Hot plate in a grill's lid, closing onto two 95 mm patties from above. Datum: rim plane z=0 when shut, plate's middle, front −y, up +z, mm.
- Lower plate: flat rim 258×141, round ends, a moat 2 deep inside it; cavities 105 across at x ±58.5, 8 deep, floors falling 2° to the front. A lip at z 0 rings each cavity; a 15 mm gutter cuts through both lips in front and is open to the moat.
- Lower forks at x ±52, pin 4 mm on axis y 82, z 0. Each has two gaps, 8.3 wide, 14.3 apart. Their bridge, 5.5 in front, underside z −5, can stop the lid at 100°.
- Lid: bosses at (±31, ±54), seats z 24.3, on a 0.3 mm heat shield that lies on this plate's posts, for ST3.5 screws from the cooking side, heads 2.9 high; opening 255×138 from z 6.
- Carries a 6.6 mm tubular heater, a thermostat (16 mm face, M3 holes 24 apart), a 5×22 thermal fuse under a spring clip, whose M3 screw sits 14 behind the fuse, and an M4 earth screw.

Either patty may be missing. Steam must escape. Front posts carry 42 N each. 100,000 a year.

With one patty missing, a thermostat behind a single cavity could read the wrong side. I set its seat and the fuse's pad between the cavities, joined to the backs of both.

The plate is die-cast aluminium A380 with a PTFE-coated cooking side. Its cavities are 7 mm deep with floors parallel to the lower ones, so the meat is evenly thick. The heater is swaged into a channel that loops over both.

Four hollow posts take the lid screws. Their heads lie in a 2 mm moat inside the rim, and 0.9 mm of each head stands into the lower plate's moat.

Two 7.5 mm lugs enter each fork. Their holes are 4.5 mm on a 4 mm pin, so the rims can lie flat on each other. A tail on each lug meets the bridge's underside at 100°. A gap 40 mm wide and 1.2 mm high at each end of the rim lets steam out, away from grip and hinge. The skirt enters the lid by 3 mm.

CAD program (build123d, mm):

```python
"""Upper plate, drawn with its back down. In the lid it is turned 180 degrees about the y axis, so x and z change sign."""

from functools import cache
from math import cos, radians, sin, sqrt, tan
from build123d import *

PITCH = 117  # between the cavities, and between the round ends of every oval
WALL = 2.5
DRAFT = 1
PLAY = 0.3
SIDES = (-1, 1)
CAVITIES = [(s * PITCH / 2, 0) for s in SIDES]
POSTS = [(s * 31, t * 54) for s in SIDES for t in SIDES]
PILOT_35 = 3.2
CLEAR_35 = 4
BOSS_D = 7
PLATE_R, PLATE_T, PLATE_EDGE, MOAT, SKIRT = 70.5, 2, 5, 2, 9
DECK = MOAT + PLATE_T
CAVITY_D, CAVITY_DRAFT, LOWER_DEPTH, UPPER_DEPTH, FALL = 105, 8, 8, 7, 2
LOWER_FLOOR = Pos(0, 0, -LOWER_DEPTH) * Rot(FALL, 0, 0)
UPPER_FLOOR = Pos(0, 0, -UPPER_DEPTH) * Rot(-FALL, 0, 0)  # parallel to the lower floor when the lid is shut
RIB_PITCH, RIB_COUNT, RIB_FIELD = 11, 8, 42
DRAIN_Y, GUTTER_R, GUTTER_W, STEAM_W, STEAM_H = -49, 30, 15, 40, 1.2
DRAIN, DRAIN_D, SPOUT_D, SPOUT_END = (0, DRAIN_Y), 10.5, 13.5, 30  # bore and outside at the spout's tip
POST_END = 24
HEATER_D = 6.6
HEATER_R = 30
HEATER_END = 20
HEATER_Z = -(PLATE_T + 0.4 + HEATER_D / 2)  # from the cavity floor
CHANNEL_HALF, CHANNEL_FLARE, GROOVE_PLAY, LIP_H = 5.5, 5, 0.2, 3.6  # as cast; the lips' height from the tube's centre
SWAGE_T, SWAGE_GAP = 1.3, 4.6  # the lips as closed over the tube
PAD_END, CONTROL_SEAT = 12.4, 17  # the fuse bends its clip by 0.4
STAT_Y, FUSE_Y = -10, 6  # both lie between the cavities, so that one patty may go into either
STAT_D = 16
STAT_PITCH = 24
STAT_SCREWS = [(s * STAT_PITCH / 2, STAT_Y) for s in SIDES]
FUSE_D, FUSE_L, CLIP_ARM = 5, 32, 14
FUSE_SCREW = (0, FUSE_Y + CLIP_ARM)
CLIP_W = 10
EARTH_AT = (14, 52)
EARTH_END = 15
EARTH_HOLE, CONTROL_HOLE, POST_HOLE = (3.3, 9.5, 4, 8), (2.5, 6.2, 3, 5.4), (PILOT_35, 11, 0, 0)  # drill, depth, tap, depth
HINGE_X, HINGE_Y, OPENING = 52, 82, 100
LUG_W, CHEEK_W, MIDDLE_W, LUG_PLAY = 7.5, 4, 6, 0.4  # two lugs between three cheeks
TAIL_L, TAIL_REACH = 8.5, 11
LUG_PITCH = LUG_W + MIDDLE_W + 2 * LUG_PLAY
FORK_W = LUG_PITCH + LUG_W + 2 * (LUG_PLAY + CHEEK_W)
ARM_L = HINGE_Y - CAVITY_D / 2 + 4
FORK_HOLE = 4.1
LUG_HOLE = 4.5
UP = (Align.CENTER, Align.CENTER, Align.MIN)


def prism(outline, z0, z1, draft=DRAFT, edge=0):
    """The outline at z0, narrowing toward z1, where its edge may be rounded."""
    with BuildPart() as body:
        extrude(Pos(0, 0, z0) * outline, abs(z1 - z0), dir=(0, 0, 1), taper=draft)
        if edge:
            fillet(body.edges().group_by(Axis.Z)[-1], edge)
    return body.part if z1 > z0 else body.part.mirror(Plane.XY.offset(z0))


def slot(length, width, x=0, y=0, angle=0):
    with BuildSketch() as outline, Locations((x, y)):
        SlotOverall(length, width, rotation=angle)
    return outline.sketch


def oblong(width, y0, y1, r, x=0):
    with BuildSketch() as outline, Locations((x, (y0 + y1) / 2)):
        RectangleRounded(width, y1 - y0, r)
    return outline.sketch


def oval(r):
    return slot(PITCH + 2 * r, 2 * r)


def cones(places, d, z0, z1, draft=DRAFT):
    """Bosses or cored holes: d across at z0, widening toward z1."""
    with BuildPart() as body:
        with BuildSketch(Plane.XZ):
            Polygon((0, z0), (d / 2, z0), (d / 2 + abs(z1 - z0) * tan(radians(draft)), z1), (0, z1), align=None)
        revolve()
    return [Pos(x, y) * body.part for x, y in places]


def notch(r, height, flare=3):
    """A round seat about the origin that opens toward +y."""
    x, y = r * cos(radians(flare)), -r * sin(radians(flare))
    mouth = x + (height - y) * tan(radians(flare))
    with BuildSketch() as outline:
        with BuildLine():
            ThreePointArc((-x, y), (0, -r), (x, y))
            Polyline((x, y), (mouth, height), (-mouth, height), (-x, y))
        make_face()
    return outline.sketch


def faces_at(body, z):
    return body.faces().filter_by(Plane.XY).filter_by_position(Axis.Z, z - 0.01, z + 0.01)


def hollows(wall, lower):
    """The cavities grown by wall, from their floor to 2 mm above the plate's face; an open gutter joins the lower ones."""
    depth = LOWER_DEPTH if lower else UPPER_DEPTH
    with BuildSketch() as mouth:
        Circle(CAVITY_D / 2 + wall + 2 * tan(radians(CAVITY_DRAFT)))
    with BuildSketch() as gutter:
        with BuildLine() as way:
            CenterArc((0, DRAIN_Y + GUTTER_R), GUTTER_R, 190, 160)
        SlotArc(way.wire(), GUTTER_W + 2 * wall)
    cup = prism(mouth.sketch, depth + 2, -wall, CAVITY_DRAFT, 3 + wall)
    cups = [Pos(at) * cup for at in CAVITIES]
    return cups + [prism(gutter.sketch, depth + 2, -wall, CAVITY_DRAFT, 1.5 + wall)] if lower else cups


def drain_bore():
    """It widens downward, so that nothing wedges in it."""
    return cones([DRAIN], DRAIN_D, -SPOUT_END, -LOWER_DEPTH - 1, -2)


def steam_vents():
    """A gap in the upper plate's rim at each end, away from handle and hinge."""
    ends = [oblong(14, -STEAM_W / 2, STEAM_W / 2, 1, s * (PITCH / 2 + PLATE_R - 2)) for s in SIDES]
    return [prism(end, 0, -STEAM_H, 20) for end in ends]


def control_seats(lower):
    """They stand on the backs of both cavities: pad and fence for the fuse, and a level cross for the thermostat's
    face and ears on the upper plate, which bears the least meat and gets hottest."""
    with BuildSketch() as cross, Locations((0, STAT_Y)):
        SlotOverall(STAT_PITCH + BOSS_D, BOSS_D)
        SlotOverall(STAT_D + 2, 4.5, rotation=90)
        fillet(cross.vertices().sort_by_distance((0, STAT_Y))[:4], 1)
    with BuildPart() as seats:
        add(prism(oblong(FUSE_L - 10, FUSE_Y - 2, FUSE_Y + 6, 2), -DECK, -PAD_END, 3))
        add(prism(slot(CLIP_W, 2, 0, FUSE_Y + FUSE_D / 2 + 1 + PLAY), -PAD_END, -PAD_END - FUSE_D / 2, 5))
        if not lower:
            add(prism(cross.sketch, -DECK, -CONTROL_SEAT, 2))
        add([(LOWER_FLOOR if lower else UPPER_FLOOR) * cup for cup in hollows(PLATE_T / 2, lower)], mode=Mode.SUBTRACT)
    return seats.part


def heater_channel(depth, swaged):
    """The grooved rib on a plate's back, from the cavity floor; it is open between the heater's ends.
    Its lips are cast upright round a wide groove, then swaged onto the tube along their whole length."""
    r, root, tip = HEATER_D / 2, depth - HEATER_Z, -1 if swaged else -LIP_H
    with BuildSketch() as section:
        half = [(CHANNEL_HALF + z * tan(radians(CHANNEL_FLARE)), z) for z in (tip, root)]
        Polygon(*half, *[(-x, z) for x, z in half[::-1]], align=None)
        if swaged:
            Circle(r + SWAGE_T)
            Circle(r, mode=Mode.SUBTRACT)
            Rectangle(SWAGE_GAP, HEATER_D, align=(Align.CENTER, Align.MAX), mode=Mode.SUBTRACT)
        else:
            add(Pos(0, -GROOVE_PLAY) * Rot(0, 0, 180) * notch(r + GROOVE_PLAY, HEATER_D, CHANNEL_FLARE), mode=Mode.SUBTRACT)
    with BuildPart() as channel:
        sweep(Plane.YZ.offset(HEATER_END) * Pos(HEATER_R, HEATER_Z) * section.sketch, Pos(0, 0, HEATER_Z) * heater_path())
        gap = oblong(2 * HEATER_END + 13, HEATER_R - 12, HEATER_R + 12, 2)
        add(prism(gap, HEATER_Z - HEATER_D, depth + 1, CHANNEL_FLARE), mode=Mode.SUBTRACT)
    return channel.part


def heater_path():
    x, y = PITCH / 2, HEATER_R
    with BuildLine() as path:
        Line((HEATER_END, y), (x, y))
        ThreePointArc((x, y), (x + y, 0), (x, -y))
        Line((x, -y), (-x, -y))
        ThreePointArc((-x, -y), (-x - y, 0), (-x, y))
        Line((-x, y), (-HEATER_END, y))
    return path.wire()


def knuckle(width, tail=False):
    """A hinge arm about the pin's axis; the tail meets the fork's bridge when the lid is open."""
    r = PLATE_EDGE
    with BuildPart() as body:
        with BuildSketch(Plane.YZ) as side:
            Circle(r)
            Rectangle(ARM_L, r, align=(Align.MAX, Align.MAX))
            if tail:
                heel, toe = (Vector(-run, r).rotate(Axis.Z, -OPENING) for run in (r - 0.5, TAIL_L))
                Polygon((0, -r), (TAIL_REACH - 0.5, -r), (TAIL_REACH, 0), (TAIL_REACH - 0.7, toe.Y),
                        toe, heel, (0, heel.Y), align=None)
                fillet(side.vertices().sort_by_distance((TAIL_REACH, -r))[0], 3)
        extrude(amount=width, both=True)
        plan = oblong(width, -ARM_L - 2, 3 * r, 1)
        add(prism(plan, 0, 2 * r, 2) + prism(plan, 0, -2 * r, 2), mode=Mode.INTERSECT)
    return body.part


@cache
def plate_casting(lower, swaged):
    """The face is at z = 0, which is also the die's parting; the back points down."""
    floor, depth = (LOWER_FLOOR, LOWER_DEPTH) if lower else (UPPER_FLOOR, UPPER_DEPTH)
    skirt = PLATE_R if lower else PLATE_R - WALL  # the lower one laps over the base's rim, the upper one enters the lid
    with BuildPart() as deck:
        add(prism(oval(skirt), 0, -SKIRT, 2))
        if not lower:
            add(prism(oval(PLATE_R), 0, -PLATE_EDGE, 2))
            fillet(faces_at(deck, -PLATE_EDGE)[0].inner_wires()[0].edges(), 0.6)
        add(prism(oval(skirt - PLATE_T), -SKIRT, -DECK, 5), mode=Mode.SUBTRACT)
    with BuildPart() as plate:
        add([floor * body for body in (heater_channel(depth, swaged), *hollows(PLATE_T, lower))])
        split(bisect_by=Plane.XY.offset(-MOAT - 1), keep=Keep.BOTTOM)
        add(prism(slot(26, 4, 0, -HEATER_R), HEATER_Z - depth, -DECK, 3), mode=Mode.SUBTRACT)  # cores the channel out
        add(deck.part)
        with Locations([(s * HINGE_X, HINGE_Y) for s in SIDES]):
            add(prism(oblong(FORK_W - CHEEK_W, -ARM_L, -PLATE_EDGE - 0.5, 1), 0, -PLATE_EDGE, 3))  # bridge
            with GridLocations(FORK_W - CHEEK_W if lower else LUG_PITCH, 0, 2, 1):
                add(knuckle(CHEEK_W) if lower else knuckle(LUG_W, tail=True))
            if lower:
                add(knuckle(MIDDLE_W))
        # Cooking side: a moat inside the rim, a lip round each cavity, grill ribs
        add(prism(oval(PLATE_R - 2.5), 0, -MOAT, 20), mode=Mode.SUBTRACT)
        add(cones(CAVITIES, CAVITY_D + 5, 0, -MOAT, 20))
        fillet(faces_at(plate, -MOAT).edges(), 1.5)
        if lower:
            add(cones([DRAIN], SPOUT_D, -SPOUT_END, -depth - 2, 1.5))
            chamfer(faces_at(plate, -SPOUT_END).edges(), 0.5)  # leads into the seal
        add([floor * body for body in hollows(0, lower)], mode=Mode.SUBTRACT)
        across = [(i - (RIB_COUNT - 1) / 2) * RIB_PITCH for i in range(RIB_COUNT)]
        ribs = [prism(slot(2 * sqrt(RIB_FIELD**2 - x**2), 4.4, x, 0, 90), -0.2, 1.2, 45) for x in across]
        add([floor * Pos(at) * rib for at in CAVITIES for rib in ribs])
        add(cones([EARTH_AT], 8.5, -EARTH_END, -DECK, 1.5))
        add(cones([EARTH_AT], 3, -EARTH_END, 8 - EARTH_END, -2), mode=Mode.SUBTRACT)
        add(cones([FUSE_SCREW], 6, -CONTROL_SEAT, -DECK, 2))
        if lower:
            add(cones(POSTS, BOSS_D, -POST_END, -DECK, 1.2))
            add(cones(POSTS, 2.6, -POST_END, 7 - POST_END, -2), mode=Mode.SUBTRACT)
            add(drain_bore(), mode=Mode.SUBTRACT)
        else:
            add(cones(POSTS, 8.5, -POST_END, -DECK, 1.2))
            add(cones(POSTS, CLEAR_35, -MOAT, -POST_END, 2), mode=Mode.SUBTRACT)
            add(steam_vents(), mode=Mode.SUBTRACT)
        fillet(faces_at(plate, -DECK).edges(), 0.8)
        add(control_seats(lower))
    return plate.part


def plate_holes(lower):
    """Drilled holes in a plate's back: mouth, drill, depth, tap, depth."""
    holes = [((*EARTH_AT, -EARTH_END), *EARTH_HOLE), ((*FUSE_SCREW, -CONTROL_SEAT), *CONTROL_HOLE)]
    posts = [((x, y, -POST_END), *POST_HOLE) for x, y in POSTS]
    thermostat = [((x, y, -CONTROL_SEAT), *CONTROL_HOLE) for x, y in STAT_SCREWS]
    return holes + (posts if lower else thermostat)


lower = False
swaged = True

with BuildPart() as plate:
    add(plate_casting(lower, swaged))
    for at, d, depth, tap, tap_depth in plate_holes(lower):
        with Locations(at):
            Cylinder(d / 2, depth, align=UP, mode=Mode.SUBTRACT)
            with Locations((0, 0, depth)):
                Cone(d / 2, 0, 0.3 * d, align=UP, mode=Mode.SUBTRACT)
            if tap:
                Cylinder(tap / 2, tap_depth, align=UP, mode=Mode.SUBTRACT)
    with Locations(Plane((0, HINGE_Y, 0), z_dir=(1, 0, 0))):
        Hole((FORK_HOLE if lower else LUG_HOLE) / 2)

result = plate.part
```
